The jack's frame has two 6 mm steel side plates, and at the front nothing yet holds them parallel. We need one part that ties their noses together and closes the gap.

Their inner faces are 190 mm apart. Measured from the front axle's centre, each nose runs 35 mm forward, 16.5 mm up at its front end and 16 mm down, with 12 mm corner radii; the top edge rises toward the rear. The 20 mm axle crosses on that centre and is pushed through after the frame is painted, so nothing may touch it. The lifting arm comes down to 20 mm behind the centre.

The wheel loads go through the axle. This part takes knocks from the side, when the jack is rolled against a kerb or a lift post. It lives close to wet, salted concrete. 2,000 a year.

The part has to resist the plates leaning or twisting against each other, so a flat strip is too soft in one direction. I use an angle: 6 mm S355, laser cut and bent once through 90°, with an 8 mm inside radius. It is 190 mm wide and is welded between the plates, then powder coated with the frame.

The upper leg lies level with the front end of the plates' top edge, which rises above it toward the rear. Its underside is 10.5 mm above the axle's centre, which leaves 0.5 mm over a 20 mm axle. This leg is therefore welded along its top only, as a bead underneath would foul the axle. It starts 2 mm behind that centre, well clear of the arm.

The front leg drops to 14.5 mm below the centre, so it covers the axle from the front and stays above the plates' lower edge. Its face stands 1 mm behind the noses, so the plates' ends take the knocks first. The outer bend stays inside their rounded corners. The leg's square lower edge doesn't: it stands 3.2 mm out of the lower ones, so a low block that comes between the front rollers meets that edge before the plates. A kerb across both rollers can't reach it: their radius is 38 mm, and the edge lies 37 mm from the axle's centre.

The model, in FreeCAD:

```python
"""Nose plate. x runs forward and z up; the origin lies midway between the side plates,
2 mm behind the front axle's centre and 10.5 mm above it."""

import math

import FreeCAD as App
import Part
from FreeCAD import Vector

BEND_R = {1.5: 1.5, 5: 5, 6: 8, 8: 13}  # inside, by thickness
INNER, PLATE = 95, 6
NOSE = 490  # the side plates' front end; this and the next are from the arm's shaft, 455 mm behind the axle
NOSE_FROM = 453  # rear end of the upper leg
FLANGE = 17  # straight part beyond the bend

inside = BEND_R[PLATE]
outside = inside + PLATE
width, flat = 2 * INNER, NOSE - 1 - PLATE - inside - NOSE_FROM


def point(x, z):
    return Vector(x, -width / 2, z)


def on_bend(radius):
    """Middle of the bend's arc of this radius."""
    d = radius * math.sqrt(0.5)
    return point(flat + d, d - inside)


p1 = point(0, 0)
p2 = point(flat, 0)
p3 = point(flat + inside, -inside)
p4 = point(flat + inside, -inside - FLANGE)
p5 = point(flat + outside, -inside - FLANGE)
p6 = point(flat + outside, -inside)
p7 = point(flat, PLATE)
p8 = point(0, PLATE)

profile = Part.Wire([
    Part.LineSegment(p1, p2).toShape(),
    Part.Arc(p2, on_bend(inside), p3).toShape(),
    Part.LineSegment(p3, p4).toShape(),
    Part.LineSegment(p4, p5).toShape(),
    Part.LineSegment(p5, p6).toShape(),
    Part.Arc(p6, on_bend(outside), p7).toShape(),
    Part.LineSegment(p7, p8).toShape(),
    Part.LineSegment(p8, p1).toShape(),
])
plate = Part.Face(profile).extrude(Vector(0, width, 0))

result = plate
Part.show(result)
```
